The highest cross member of a folding chair's backrest supports the sitter's back, and staff also carry the folded chair by it.

- It joins two posts whose inner faces are 375 mm apart.
- Each post has a round-ended mortise 55 mm high, 8 mm wide and 15 mm deep. The two are in line and parallel.
- Load: 560 N rearward at mid-span.
- Carrying: 3.7 kg in one hand.
- Environment: heated rooms, damp wiping, frequent handling.
- Quantity: 12,000 a year.

A flat rail would press on the spine, so this one bows 12.6 mm to the rear between its shoulders, at a 1,400 mm radius. Steam bending a 15 mm maple strip to that radius strains its faces by only 7.5 / 1,400 = 0.5% and keeps the grain running from end to end.

The rail is 65 mm high, which leaves a 5 mm shoulder above and below each tenon. Tenons are 14 mm long and 0.1 mm under the mortise for glue. They stand straight and in line although the rail curves, so the posts can be pressed on.

A 100 × 25 mm slot takes four fingers, with its rims rounded 2 mm. It also makes the weakest section: two strips of 20 × 15 mm. The push gives 560 × 375 / 4 = 53 Nm there, about 35 MPa against some 90 MPa at breaking.

The model, in CadQuery:

```python
"""Top rail."""

from math import degrees, sqrt
import cadquery as cq

WIDTH, THICK = 415, 20  # over the uprights; thickness of uprights, legs and seat rails
EDGE_R = 2
TENON_T, TENON_L, TENON_SHOULDER = 8, 14, 5
GLUE_GAP = 0.1
RAIL_T, TOP_RAIL_H, RAIL_H = 15, 65, 35
BOW_R = 1400
HAND_SLOT = (100, 25)
SPAN = WIDTH - 2 * THICK
BOW_Y = -sqrt(BOW_R**2 - ((SPAN + TENON_L) / 2) ** 2)  # centre of the bow, seen from the tenons


def tenon(width):
    """A round-edged tenon for a mortise this long."""
    return (
        cq.Workplane("XY", origin=(0, 0, SPAN / 2))
        .slot2D(width - GLUE_GAP, TENON_T - GLUE_GAP)
        .extrude(TENON_L)
    )


def make_back_rail(height=RAIL_H):
    section = cq.Sketch().rect(height, RAIL_T).vertices().fillet(EDGE_R)
    half_span = cq.Workplane("XY").box(
        2 * height, BOW_R, SPAN / 2, centered=(True, True, False)
    )
    return (
        cq.Workplane("XY", origin=(0, BOW_Y + BOW_R, 0))
        .placeSketch(section)
        .revolve(degrees(SPAN / BOW_R), (0, -BOW_R, 0), (1, -BOW_R, 0))
        .intersect(half_span)
        .union(tenon(height - 2 * TENON_SHOULDER))
        .mirror("XY", union=True)
    )


hand_slot = cq.Workplane("ZX").slot2D(*HAND_SLOT).extrude(2 * RAIL_T)

# both rims of the hand slot
slot_length, slot_width = HAND_SLOT
rims = cq.selectors.BoxSelector(
    (-slot_width, 0, -slot_length), (slot_width, 2 * RAIL_T, slot_length)
)

result = (
    make_back_rail(TOP_RAIL_H)
    .cut(hand_slot)
    .edges(rims)
    .edges("not |Y")
    .fillet(EDGE_R)
)
```
